A removable side wall for a machine cover, taken off to reach boards and valves.

- Datum: lower front corner; y to the rear, z up.
- It stands on the base's rim, 800 mm long.
- The cover's folded deck meets its inner face along front, top and rear. The deck is 119 mm high, its front leans back 12.5 mm over that height, and its bends have a 6 mm outer radius.
- Three steel hooks, 4 mm thick, are welded inside at z = 113 to 117, by feet 13.5 mm long that start at y = 153.5, 413.5 and 673.5. From its foot each hook reaches 20.5 mm forward, clear of the wall. The wall slides rearward to unhook.
- Two outside catches hold the bottom with M4 screws at y = 75 and 723, z = 11.
- Load: hands and knocks only. One person removes it.
- Clean-room finish; 120 yearly.

The deck's folded edge already backs this wall on three sides, so it needs no flanges of its own. It is a flat laser-cut blank of 2 mm DC01, with no bending step. The hooks are welded on and then it is powder-coated.

Its outline follows the deck, including the 6 mm corners at the top, so the joint shows no step. It weighs 0.8 × 0.119 × 0.002 × 7,850 = 1.5 kg, easy to slide off with one hand.

The two catch holes are tapped M4 straight into the sheet. That is about three turns, enough for a catch that carries no weight, and it saves loose nuts inside. The weak place is the lower edge: between the catches, 648 mm apart, only the sheet's own stiffness resists a push.

The model, in OpenSCAD:

```openscad
// Right side. x = 0 is its inner face, z = 0 its lower edge; y = 0 lies 403 mm behind the lower front corner.

$fn = 96;
eps = 0.01;

SHEET = 2;
BODY_Y0 = -403;
BODY_Y1 = 397;
BASE_Z = 665;
BASE_H = 51;
COVER_Z = BASE_Z + BASE_H;
DECK_Z = 835;
LEAN = 6;
COVER_H = DECK_Z - COVER_Z;
DECK_Y0 = BODY_Y0 + COVER_H * tan(LEAN);
CATCH_YS = [-328, 320];
CATCH_Z = 11;
CATCH_D = 4;
CORNER_R = 6;

// The side's outline, drawn in (y, z), with its two top corners rounded.
module outline() {
    hull() {
        polygon([[BODY_Y0, 0], [BODY_Y1, 0], [BODY_Y1, COVER_H - CORNER_R]]);
        translate([BODY_Y1 - CORNER_R, COVER_H - CORNER_R])
            circle(CORNER_R, $fn = 120);
        translate([DECK_Y0 + CORNER_R * tan((90 - LEAN) / 2), COVER_H - CORNER_R])
            circle(CORNER_R, $fn = 120);
    }
}

module right_side() {
    difference() {
        rotate([90, 0, 90])
            linear_extrude(SHEET)
                outline();
        for (y = CATCH_YS)
            translate([-eps, y, CATCH_Z])
                rotate([0, 90, 0])
                    cylinder(d = CATCH_D, h = SHEET + 2 * eps);
    }
}

right_side();
```
